This is the rear half of a 16 mm cylinder's piston. Datum: its front face, which closes the lip seal's groove; depths run rearward.
- Front half: a 7.78 mm boss that ends at 2.5 mm and must take the clamp load.
- Ring magnet, 12 mm outside and 1.5 mm thick, round the boss from 0.2 to 1.7 mm; it must stay unloaded.
- Split wear ring: bore 14 mm, outside 15.8 mm, 1.4 mm wide.
- Cushion ring: its flat back must sit at 3.9 mm. Outside 12.2 mm; dovetail bore 9.0 mm at the back, 9.7 mm from 0.8 mm behind it.
- Rear cover: a 13.4 mm recess takes the cushion. Outside that width the cover's metal is at 3.3 mm, and the cushion needs 0.7 mm of travel before contact.
- M4 screw, 7 mm head, 3.75 kN.

Stop load 1.1 kN; 10,000 a year.

The screw head presses on a ring between 7 and 4.5 mm, 22.6 mm², so the seat sees 166 MPa. I use 7075-T6 and turn the disc from bar, with flange, wear ring groove, magnet pocket and boss seat cut in one chucking.

It is a cup. A 12.2 mm pocket, 1.9 mm deep, covers the magnet with 0.2 mm to spare along the axis. A further 0.6 mm down, a 7.8 mm seat centres the disc on the boss and takes the clamp force, metal on metal. That leaves 2.4 mm under the screw head.

Outside, a 0.6 mm flange closes the seal's groove. The wear ring follows in a groove 1.5 mm wide, held by a 0.5 mm rim. The full width ends at 2.6 mm, which gives the 0.7 mm asked for. From there a 12.6 mm step carries the cushion's dovetail hub back into the cover's recess.

The model, in build123d:

```python
"""Piston disc. The rear half: a cup over the magnet, which closes the seal's groove and carries the wear ring.

z = 0 is the face that the cushion ring sits on, and +Z points to the rear; the front face, the brief's datum, is at z = -3.9.
"""

import math
from build123d import *

DRILL_POINT = 118
M4_CLEAR = 4.5
PISTON_D = 15.6
PISTON_BREAK = 0.1
PISTON_LEAD = 0.2
MAGNET_PLAY = 0.2  # on the diameter, inside and outside, and along the axis
BOSS_SEAT_DEPTH = 0.6  # centres the disc on the piston's boss
HUB_NECK_D = 9  # dovetail hub that keeps a cushion ring
HUB_LIP_D = 9.7
HUB_L = 1
HUB_LAND = 0.2
DISC_FLANGE = 0.6  # the rear wall of the seal's groove
WEAR_SEAT_D = 14
WEAR_SEAT_W = 1.5
DISC_RIM_T = 0.5  # only keeps the wear ring on
DISC_STEP_D = 12.6  # carries the rear cushion ring
DISC_STEP = 1.3
MAGNET_D, MAGNET_BORE, MAGNET_T = 12, 8, 1.5
MAGNET_POCKET_D = MAGNET_D + MAGNET_PLAY
MAGNET_POCKET_DEPTH = PISTON_LEAD + MAGNET_T + MAGNET_PLAY
BOSS_SEAT_D = MAGNET_BORE - MAGNET_PLAY
DISC_L = DISC_FLANGE + WEAR_SEAT_W + DISC_RIM_T + DISC_STEP


def turned(outline):
    """The solid of revolution about Z of an outline of (radius, z) points."""
    with BuildPart(mode=Mode.PRIVATE) as part:
        with BuildSketch(Plane.XZ):
            with BuildLine():
                Polyline(*outline, close=True)
            make_face()
        revolve(axis=Axis.Z)
    return part.part


def drill_point(d):
    return d / 2 / math.tan(math.radians(DRILL_POINT / 2))


def hole(d, depth, lead=0, pointed=False):
    """A hole from z = 0 downward, with a 45 degree lead-in, and a flat floor or a drill's point."""
    mouth = [(d / 2 + lead, 0), (d / 2, -lead)] if lead else [(d / 2, 0)]
    return turned([(0, 0), *mouth, (d / 2, -depth), (0, -depth - pointed * drill_point(d))])


def underside(depth):
    """The plane at that depth from which holes run upward."""
    return Plane((0, 0, -depth), x_dir=(1, 0, 0), z_dir=(0, 0, -1))


def hub_outline(face_d):
    """A dovetail hub on the face z = 0, from its end out to the rim of that face."""
    lip, r = HUB_LIP_D / 2, face_d / 2
    return [(lip - PISTON_BREAK, HUB_L), (lip, HUB_L - PISTON_BREAK), (lip, HUB_L - HUB_LAND), (HUB_NECK_D / 2, 0),
            (r - PISTON_BREAK, 0), (r, -PISTON_BREAK)]


r, seat, rim = PISTON_D / 2, WEAR_SEAT_D / 2, DISC_STEP + DISC_RIM_T
with BuildPart() as disc:
    add(turned([(M4_CLEAR / 2, HUB_L), *hub_outline(DISC_STEP_D), (DISC_STEP_D / 2, -DISC_STEP), (r - PISTON_LEAD, -DISC_STEP),
                (r, -DISC_STEP - PISTON_LEAD), (r, -rim), (seat, -rim), (seat, -rim - WEAR_SEAT_W), (r, -rim - WEAR_SEAT_W),
                (r, PISTON_BREAK - DISC_L), (r - PISTON_BREAK, -DISC_L), (M4_CLEAR / 2, -DISC_L)]))
    with Locations(underside(DISC_L)):
        add(hole(MAGNET_POCKET_D, MAGNET_POCKET_DEPTH, PISTON_BREAK), mode=Mode.SUBTRACT)
    with Locations(underside(DISC_L - MAGNET_POCKET_DEPTH)):
        add(hole(BOSS_SEAT_D, BOSS_SEAT_DEPTH, PISTON_BREAK), mode=Mode.SUBTRACT)

result = disc.part
```
